A handwheel on a gear hobbing machine must idle on its powered shaft until the operator pulls a knob in its middle. This part joins the knob to the cross pin that couples wheel and shaft. Distances run outward along the shaft from the wheel's back plane.
- Shaft: a 14 mm bore from its end at 56 down to a floor at -4.
- Bush in that bore: 10 mm inside, from 46 to 56.
- Cross pin, a grooved pin ISO 8740, 6 x 40 mm: centred at 7 when idle and at 17 when pulled. It passes the torque straight from wheel to shaft.
- Spring, 11 mm inside and 13 outside: it pushes inward from the bush and is 31 mm long when idle.
- Ball knob, 25 mm, with an M8 thread 14 mm deep: at least 5 mm off the shaft's end.
- Hand pull up to 100 N.
- 60 a year.

The rod only pulls and slides, because the cross pin takes the torque. It is turned from 14 mm C45 bright bar, and its head is ground.

The head is 13.92 mm and runs in the shaft's bore; the neck is 9.92 mm and runs in the bush. Guided at both ends, the rod doesn't tilt when the knob is pulled sideways. The step between them, at 15 mm, is the spring's seat: 46 - 31 = 15.

A drilled 6 mm hole at 7 mm holds the pin by its grooves, and needs no reaming. The inner end lies at -1, which leaves 3 mm to the floor of the bore, so the rod never bottoms there.

The knob seats on a shoulder at 64 mm, 8 mm off the shaft's end. A 6.2 mm relief behind the M8 thread lets it screw right home. That is the thinnest section, and 100 N on its 30 mm² gives 3.3 MPa.

CAD program (build123d, mm):

```python
"""Knob rod."""

import math
from functools import cache
from build123d import *

X = Vector(1, 0, 0)
Z = Vector(0, 0, 1)
RUN = 0.04
LEAD_IN = 0.5
SEAT = 28
PIN_D = 6
STEEL = "steel C45"
BRIGHT = "steel"
ADD = Mode.ADD
CUT = Mode.SUBTRACT
ORIGIN = Vector(0, 0, 0)
PIECES, MAKERS, TEETH = {}, {}, {}


def made(name, material, finish, teeth=None, **more):
    """Enters a made piece in the parts list."""
    return listed(name, {"folder": name.lower().replace(" ", "_").replace("-", "_"), "material": material, "finish": finish, **more}, teeth)


def listed(name, entry, teeth=None):
    def enter(maker):
        PIECES[name], MAKERS[name], TEETH[name] = entry, cache(maker), teeth
        return MAKERS[name]
    return enter


def thread(d, pitch, start, end, male=True):
    """A listed thread between two heights on the piece's axis, or between two points."""
    start, end = (list(p) if isinstance(p, (tuple, Vector)) else [0, 0, p] for p in (start, end))
    return {"male": male, "d": d, "pitch": pitch, "from": start, "to": end}


def along(at, axis):
    """The place at a point whose z runs along the axis."""
    return Location(Plane(at, x_dir=X if abs(axis.Z) > 0.99 else Z - axis * axis.Z, z_dir=axis))


def outline(corners):
    """A sketch from corners (u, v) or (u, v, radius)."""
    with BuildSketch(mode=Mode.PRIVATE) as sketch:
        points = [c[:2] for c in corners]
        area = sum(a[0] * b[1] - a[1] * b[0] for a, b in zip(points, points[1:] + points[:1]))
        Polygon(*(points if area > 0 else points[::-1]), align=None)
        rounded = [c for c in corners if len(c) > 2 and c[2]]
        for radius in sorted({r for *_, r in rounded}):
            fillet([min(sketch.vertices(), key=lambda p: math.dist((p.X, p.Y), (u, v))) for u, v, r in rounded if r == radius], radius)
    return sketch.sketch


def boss(places, axis, d, length, mode=ADD):
    """Cylinders that start at the places and run along the axis."""
    with Locations(*[along(p, axis) for p in (places if isinstance(places, list) else [places])]):
        Cylinder(d / 2, length, align=(Align.CENTER, Align.CENTER, Align.MIN), mode=mode)


def bore(places, axis, d, length):
    boss(places, axis, d, length, CUT)


def spun(profile, at=ORIGIN, axis=Z, mode=ADD):
    """A profile of (radius, height) or (radius, height, corner radius), revolved."""
    revolve(along(at, axis) * (Plane.XZ * outline(profile)), Axis(at, axis), mode=mode)


def stepped(start, steps, hole=0, edge=0.5, root=0):
    """A turned shaft or ring on z from its steps (diameter, up to height), with broken ends, and a radius at the root of its shoulders."""
    profile, z = [], start
    for (before, _), (d, end), (after, _) in zip([(0, 0), *steps], steps, [*steps[1:], (0, 0)]):
        profile += [(d / 2, z, root * (before > d)), (d / 2, end, root * (after > d))]
        z = end
    first, last = profile[0][0], profile[-1][0]
    spun([(hole / 2, start), (first - edge, start), (first, start + edge), *profile[1:-1], (last, z - edge), (last - edge, z), (hole / 2, z)])
    if hole:
        round_bore((start, z), hole)


def round_bore(span, d=SEAT):
    """A bore on z with a lead-in at each end."""
    (start, end), r = span, d / 2
    spun([(0, start), (r + LEAD_IN, start), (r, start + LEAD_IN), (r, end - LEAD_IN), (r + LEAD_IN, end), (0, end)], mode=CUT)


def pin_holes(*heights):
    bore([(-60, 0, z) for z in heights], X, PIN_D, 120)


HANDWHEEL_HUB = 56
KNOB_ROD_D = 14
KNOB_PIN = 7
KNOB_NECK_D = 10
KNOB_SPRING = (15, 46)


@made("Knob rod", STEEL, BRIGHT, threads=[thread(8, 1.25, HANDWHEEL_HUB + 10, HANDWHEEL_HUB + 20)])
def make_knob_rod():
    d, shoulder = KNOB_ROD_D - 2 * RUN, HANDWHEEL_HUB + 8
    with BuildPart() as rod:
        stepped(-1, [(d, KNOB_SPRING[0]), (KNOB_NECK_D - 2 * RUN, shoulder), (6.2, shoulder + 2), (8, shoulder + 12)])
        pin_holes(KNOB_PIN)
    return rod.part


result = make_knob_rod()
```
